Two dispensing heads run along this member of a travelling bridge. Measure x from mid-length, y rearward from the rail seats, z from the centre line.

- End blocks bolt on at x ±396, with M6 at (y, z) = (7, ±54) and (45, ±16).
- Two rails, 15 wide and 790 long, at z ±38; M4 every 60 mm to x ±360. The upper one needs a straight datum.
- A magnet track, 21 high and 50 deep, stands 11 ahead of the seats; its M4 screws come from behind, every 100 mm to x ±350.
- Five lines of up to 5 mm enter low at each end and leave rearward near x ±335.
- A tray hangs below on M4 screws at y 54.
- Both heads weigh 102 N, 108 ahead of the seats; nozzles are 221 below centre. They may shift 0.02 mm as the heads cross.
- Room: y to 68, z ±64.
- 25 a year.

The heads' weight acts 141 mm ahead of the section's middle, so it twists the beam with 102 x 0.141 = 14 N m. A closed section resists this far better than an open channel, and a hollow 792 mm long can't be milled from solid. So it is extruded in 6063; rail seats and ends are then milled.

The section is 66 x 124 mm. A channel 24 mm high and 39 mm deep sinks the magnet track. Walls are 5 to 6 mm at the back, top and bottom, and 11 mm behind the rails, where the M4 threads need depth. A ledge 2 mm proud is the upper rail's datum.

I estimate a twist of 0.06 mrad at mid-span, 0.013 mm at the nozzle, and 0.003 mm of sag.

The lower part of the hollow is the cable duct, with a window of 60 x 26 mm near each end. Eight 9 mm holes in the back wall let a key reach the track's screws.

The model, in build123d:

```python
"""Beam core."""

from math import radians, tan
from build123d import *

DOWN = (0, 0, -1)
BACK = (0, 1, 0)
FRONT = (0, -1, 0)
BOTH = (-1, 1)
PITCH = {2: 0.4, 3: 0.5, 4: 0.7, 5: 0.8, 6: 1, 8: 1.25, 14: 1.5, 16: 2}  # coarse threads, but M14 is fine
TAP_DRILL = {2: 1.6, 3: 2.5, 4: 3.3, 5: 4.2, 6: 5, 8: 6.8, 14: 12.5, 16: 14}
DRILL_POINT = 140
CORE_L, CORE_D, CORE_H, CHANNEL = 792, 66, 124, (39, 24)  # the channel's depth and height
CORE_PORTS = [(y, j * z) for y, z in ((7, 54), (45, 16)) for j in BOTH]
X_RAIL = (15, 12.5, 790)
X_RAIL_Z = 38
X_RAIL_BOLTS = range(-360, 361, 60)
X_TRACK_BOLTS = range(-350, 351, 100)
CORE_WINDOW = (335, -38)
TRAY_BOLTS = range(-360, 361, 180)
TRAY_BOLT_Y = 54


def front(y):
    """A sketch plane in x and z, which extrudes to the front."""
    return Plane.XZ.offset(-y)


def at_x(x, spots):
    return [(x, y, z) for y, z in spots]


def facing(spot, way):
    return Plane(origin=spot, z_dir=way).location


def about(width, middle=0):
    return middle - width / 2, middle + width / 2


def span(u, v, r=0, mode=Mode.ADD):
    """A rectangle in the open sketch, between two pairs of bounds."""
    with Locations((sum(u) / 2, sum(v) / 2)):
        size = abs(u[1] - u[0]), abs(v[1] - v[0])
        RectangleRounded(*size, r, mode=mode) if r else Rectangle(*size, mode=mode)


def outline(corners, mode=Mode.ADD):
    """A polygon in the open sketch; a third number rounds that corner."""
    face = Face(Wire.make_polygon([c[:2] for c in corners]))
    for u, v, r in (c for c in corners if len(c) > 2 and c[2]):
        face = face.fillet_2d(r, [face.vertices().sort_by_distance((u, v, 0))[0]])
    add(face if face.normal_at().Z > 0 else -face, mode=mode)


def turned(*profile):
    """A solid of revolution about z from (radius, z) corners."""
    points = [(r, 0, z) for k, (r, z) in enumerate(profile) if (r, z) != profile[k - 1]]
    return Solid.revolve(Face(Wire.make_polygon(points)), 360, Axis.Z)


def sink(spots, way, *profile):
    """Cuts one hole at each spot; way points out of the face, and the profile is (diameter, depth)."""
    with Locations(*[facing(spot, way) for spot in spots]):
        add(turned((0, 0), *[(d / 2, -depth) for d, depth in profile], (0, -profile[-1][1])), mode=Mode.SUBTRACT)


def point(d, depth):
    return (d, depth), (0, depth + d / 2 / tan(radians(DRILL_POINT / 2)))


def drilled(spots, way, d, depth, blind=False):
    sink(spots, way, (d, 0), *(point(d, depth) if blind else [(d, depth)]))


def tapped(spots, way, m, depth, blind=True):
    runout = [(TAP_DRILL[m], depth), *point(TAP_DRILL[m], depth + 2 * PITCH[m])] if blind else []
    sink(spots, way, (m, 0), (m, depth), *runout)


def core_section(stock=0):
    """Outline and void of the extrusion, in y and z; stock lies on the face that is milled."""
    (deep, wide), h = CHANNEL, CORE_H / 2
    outer = [(deep, wide / 2), (-stock, wide / 2), (-stock, h), (CORE_D, h)]
    void = [(47, 7), (52, 12), (52, 20), (49, 23), (41, 23), (36, 18), (13, 18), (11, 20), (11, 45), (14, 48), (14, h - 8), (16, h - 6), (CORE_D - 7, h - 6), (CORE_D - 5, h - 8)]
    return [half + [(y, -z) for y, z in reversed(half)] for half in (outer, void)]


outer, void = core_section()
shoulder = X_RAIL_Z - X_RAIL[0] / 2
with BuildPart() as core:
    with BuildSketch(Plane.YZ):
        outline(outer)
        outline(void, Mode.SUBTRACT)
        span((-2, 0), (shoulder - 4, shoulder))  # datum of the upper rail
    extrude(amount=CORE_L / 2, both=True)
    with BuildSketch(front(CORE_D)):  # cable windows
        for i in BOTH:
            span(about(60, i * CORE_WINDOW[0]), about(26, CORE_WINDOW[1]), 8)
    extrude(amount=5, mode=Mode.SUBTRACT)
    tapped([(x, 0, j * X_RAIL_Z) for x in X_RAIL_BOLTS for j in BOTH], FRONT, 4, 11, blind=False)
    drilled([(x, CORE_D, 0) for x in X_TRACK_BOLTS], BACK, 9, 5)  # the key reaches the track's screws
    drilled([(x, CHANNEL[0], 0) for x in X_TRACK_BOLTS], FRONT, 4.8, 8)  # M4, coarse clearance
    tapped([(x, TRAY_BOLT_Y, -CORE_H / 2) for x in TRAY_BOLTS], DOWN, 4, 6, blind=False)
    for i in BOTH:
        tapped(at_x(i * CORE_L / 2, CORE_PORTS), (i, 0, 0), 6, 15)

result = core.part
```
